Six of these a year hold the fixed end of an energy chain above a sliding beam. The arm bolts to the rear face of an upright steel plate with two M5 screws, 30 mm apart in a level row, which enter from the plate's front. From the middle of that pair, the chain's end clamp sits 241 mm forward along the travel, 146 mm up to its seat and 70 mm behind the plate's rear face. The clamp's two M4 screws come from above, 10 mm apart along the travel. The chain is 78 mm wide, centred on the clamp, and rolls to and fro rearward of it, so nothing there may come within its width. Chain and lines load the seat with about 10 N.

The seat lies forward of the bolts, above them and behind them, and the chain needs the space between. One piece of 5 mm S235 gets there with a single bend: laser the outline, then fold it.

The upright side has a lug for the two M5 threads and a leg 53 wide that rises to the fold. From there an angle, 26 by 26 and 235 long, runs forward beside the chain. The chain's edge is 31 from the plate's face, so the strip clears it by 5. Only at the forward end does a finger, 30 wide, reach across under the clamp.

At the finger's root, 10 N x 44 mm on a section of 30 x 5 gives 3.5 MPa. The 5 mm is chosen for threads: M5 and M4 are tapped straight into it, with no loose nuts. Four more M4 threads stand in the flange; they carry nothing on this loader, and M4 x 6 button screws fill them.

The part in FreeCAD (millimetres):

```python
"""Hose arm. The origin is on the plate's rear face, at the leg's forward edge and the height of the clamp's seat.
Forward along the travel is -x, away from the plate +y, and up +z; the middle of the M5 pair is at (74, 0, -146)."""

import math

import FreeCAD as App
import Part
from FreeCAD import Vector

Y = Vector(0, 1, 0)
Z = Vector(0, 0, 1)
LIFT_Y = 330
LIFT_D = 60
LIFT_PLATE_T = 10
BEAM_D = 40
BEAM_FRONT = LIFT_Y + LIFT_D / 2 + LIFT_PLATE_T
BEAM_Y = BEAM_FRONT + BEAM_D / 2
DECK_W = 80
CHAIN_PITCH = 30
CHAIN_CLAMP_X = -25
LOOP_X, UPPER_LINKS = 860, 11  # the upper run is drawn long enough for the whole traverse
CLAMP_HOLES = 10
ARM_STRIP, ARM_FINGER = 26, 30  # the chain rolls past the strip
STAND_CLAMP_X = LOOP_X - UPPER_LINKS * CHAIN_PITCH + CHAIN_CLAMP_X
STAND_Y = (315, 362)
STAND_T = 5
ARM_X, ARM_TOP, ARM_FLANGE, ARM_SCREW_X, ARM_SCREW_Z = (672, 725), 1657, 26, (731, 761), 1511
FLANGE_SCREW_X, FLANGE_SCREW_Z = (580, 600, 630, 660), 1640
ARM_LUG_X, ARM_LUG_Z = 776, (1476, 1526)


def pair(pitch, middle=0):
    return middle - pitch / 2, middle + pitch / 2


ARM_AT = Vector(ARM_X[0], STAND_Y[0] + STAND_T, ARM_TOP)
CLAMP_FIX = [Vector(x, BEAM_Y, ARM_TOP) for x in pair(CLAMP_HOLES, STAND_CLAMP_X)]
ARM_FIX = [Vector(x, STAND_Y[0] + STAND_T, ARM_SCREW_Z) for x in ARM_SCREW_X]
FLANGE_FIX = [Vector(x, STAND_Y[0] + STAND_T, FLANGE_SCREW_Z) for x in FLANGE_SCREW_X]


def holes(points, way, d):
    return [Part.makeCylinder(d / 2, STAND_T, p - ARM_AT, way) for p in points]


def block(xs, ys, zs):
    size = [abs(b - a) for a, b in (xs, ys, zs)]
    return Part.makeBox(*size, Vector(min(xs), min(ys), min(zs)))


def folded(strip, flange, thick, span):
    """Sheet folded square, with its outer corner along the x axis. The inside radius is one thickness."""
    x, bend = span[0], 2 * thick

    def on_bend(radius):
        reach = radius * math.sqrt(0.5)
        return Vector(x, bend - reach, -bend + reach)

    a, b = Vector(x, strip, 0), Vector(x, bend, 0)
    c, d = Vector(x, 0, -bend), Vector(x, 0, -flange)
    e, f = Vector(x, thick, -flange), Vector(x, thick, -bend)
    g, h = Vector(x, bend, -thick), Vector(x, strip, -thick)
    section = Part.Wire([
        Part.LineSegment(a, b).toShape(),
        Part.Arc(b, on_bend(2 * thick), c).toShape(),
        Part.LineSegment(c, d).toShape(),
        Part.LineSegment(d, e).toShape(),
        Part.LineSegment(e, f).toShape(),
        Part.Arc(f, on_bend(thick), g).toShape(),
        Part.LineSegment(g, h).toShape(),
        Part.LineSegment(h, a).toShape(),
    ])
    return Part.Face(section).extrude(Vector(span[1] - span[0], 0, 0))


HOSE_ARM_HOLES = holes(ARM_FIX, Y, 5) + holes(FLANGE_FIX, Y, 4) + holes(CLAMP_FIX, -Z, 4)

width, lug, finger = ARM_X[1] - ARM_X[0], [z - ARM_TOP for z in ARM_LUG_Z], pair(ARM_FINGER, STAND_CLAMP_X - ARM_X[0])
arm = folded(ARM_STRIP, ARM_FLANGE, STAND_T, (finger[0], width))  # angle beside the chain
arm = arm.multiFuse([
    block((0, width), (0, STAND_T), (lug[0], -ARM_FLANGE)),  # leg
    block((width, ARM_LUG_X - ARM_X[0]), (0, STAND_T), lug),  # lug behind the stand
    block(finger, (ARM_STRIP, BEAM_Y + DECK_W / 2 - ARM_AT.y), (-STAND_T, 0)),  # finger under the clamp
]).removeSplitter()
arm = arm.cut(HOSE_ARM_HOLES)

result = arm
Part.show(result)
```
